- Closes the open lower end of a motor pod on a toy quadcopter and lands it softly, without marking a table.
- Datum: the floor on the pod's axis; z up, mm.
- The pod ends at z 1.5, 8.5 across outside. Its bore is 7.28 there and narrows upward by 0.6° a side.
- A slot 2.4 wide runs from the bore out to 5.6 from the axis, on one side.
- The motor's flat bottom is at z 5.5. Two 0.7 mm leads leave it, dip to about z 3 and go out through the slot; they must not be pinched.
- Load: 1 N in a hard landing, many times over.
- It must stay in by itself, yet come out when a motor is changed.
- 400,000 a year.

A soft landing and a grip without glue both point to TPE, injection moulded. The plug is 0.3 mm larger than the bore at its mouth and narrows upward by about 1° a side, so it squeezes in and holds by friction.

Under the pod lies a pad, 8.4 mm across and 1.5 mm thick, with a 1 mm round at the floor. The pod's rim rests on it, so landing load goes through the rubber into the pod and not into the motor. The plug stops at z 5.3, 0.2 mm short of the can.

The leads need room, so the plug is hollow: a 5.6 mm bore leaves a 0.9 mm sole. One side is cut open above z 2.25 to let them out. Below the cut a key, 2.2 mm wide, sits in the 2.4 mm slot, so the opening always faces the leads.

The model, in FreeCAD:

```python
"""Foot. A soft plug that is pushed into a pod under its motor, keyed in the slot of the leads."""

import math
import FreeCAD as App
import Part
from FreeCAD import Vector

MOTOR_Z = 5.5
WALL = 0.75
SEAT_DRAFT = 0.6
LEAD_IN = 0.3
POD_Z = 1.5
SEAT_D = 6.88
SEAT_Z = 20.6
DUCT_W, DUCT_REACH = 2.4, 5.6  # way for the motor's leads
FOOT_D, FOOT_GRIP, FOOT_BORE, FOOT_SOLE, FOOT_TOP = 8.4, 0.3, 5.6, 0.9, 5.3


def lean(height, angle):
    return height * math.tan(math.radians(angle))


def bore_radius(z):
    """Under its seat, a pod's bore widens toward the foot."""
    return SEAT_D / 2 + lean(SEAT_Z - z, SEAT_DRAFT)


key, key_top, grip = DUCT_W - 0.2, POD_Z + WALL, bore_radius(POD_Z) + FOOT_GRIP / 2
grip_top, grip_end = grip - lean(FOOT_TOP, SEAT_DRAFT), FOOT_TOP - 0.7

foot = Part.makeCylinder(FOOT_D / 2, POD_Z)
foot = foot.makeFillet(1, [e for e in foot.Edges if e.CenterOfMass.z < 0.01])
plug = Part.makeCone(grip, grip_top, grip_end - POD_Z, Vector(0, 0, POD_Z))
tip = Part.makeCone(grip_top, grip - LEAD_IN, FOOT_TOP - grip_end, Vector(0, 0, grip_end))
foot = foot.multiFuse([plug, tip]).removeSplitter()
foot = foot.cut(Part.makeBox(FOOT_D, key, MOTOR_Z, Vector(0, -key / 2, key_top)))
foot = foot.fuse(Part.makeBox(DUCT_REACH - 1, key, WALL, Vector(0, -key / 2, POD_Z))).removeSplitter()
foot = foot.cut(Part.makeCylinder(FOOT_BORE / 2, MOTOR_Z, Vector(0, 0, FOOT_SOLE)))

result = foot.removeSplitter()
Part.show(result)
```
